Three motor leads, each 2 mm across and 5.4 mm apart in a row, leave a servo motor through a slot in its aluminium wall. The slot is 16.5 x 5.5 mm with round ends, and the wall is 4 mm thick at its middle. We need a part that keeps the leads off the metal edges and holds them in place.

Datum: the wall's outer face. Nothing may reach more than 4 mm below it, because a spigot slides in close by. There is 5 mm of free height above. The leads are already through the slot, with their outer ends still free, when the part is threaded over them and pushed in from outside by hand. The wall reaches 90 °C, vibration is constant, and some oil vapour is present. 20,000 a year.

A soft part can grip both the slot and the leads, so I mould it in nitrile rubber, which stands oil vapour and 90 °C.

The plug is 0.4 mm larger than the slot each way, 16.9 x 5.9, and holds by its own squeeze. It goes 3.7 mm deep. That lines almost the whole wall and stays 0.3 mm short of its inner face. A 0.5 mm chamfer at the lower end starts it in the slot.

A head 0.8 mm thick overlaps the slot by 0.8 mm all round. It stops the plug at the right depth and covers the outer edge. Three 2 mm holes at 5.4 mm match the leads, and the squeeze of the slot closes the rubber onto them. With 3.4 mm of rubber between holes, the leads cannot touch.

The model, in build123d:

```python
"""Lead bush. Lines the slot to 0.3 mm short of the wall's inner face at its middle, and holds the three motor leads; z = 0 is the wall's outer face, with Z outward."""

from build123d import *

LEAD_IN = 0.5
LEAD_SLOT_W = 16.5
LEAD_SLOT_L = 5.5
BUSH_L, BUSH_HEAD, BUSH_GRIP = 3.7, 0.8, 0.4
LEAD_PITCH = 5.4
LEAD_D = 2

with BuildPart() as bush:
    with BuildSketch():
        SlotOverall(LEAD_SLOT_W + 2 * BUSH_HEAD, LEAD_SLOT_L + 2 * BUSH_HEAD)
    extrude(amount=BUSH_HEAD)
    with BuildSketch():
        SlotOverall(LEAD_SLOT_W + BUSH_GRIP, LEAD_SLOT_L + BUSH_GRIP)
    extrude(amount=-BUSH_L)
    chamfer(bush.edges().group_by(Axis.Z)[0], LEAD_IN)
    with GridLocations(LEAD_PITCH, 0, 3, 1):
        Hole(LEAD_D / 2)

result = bush.part
```
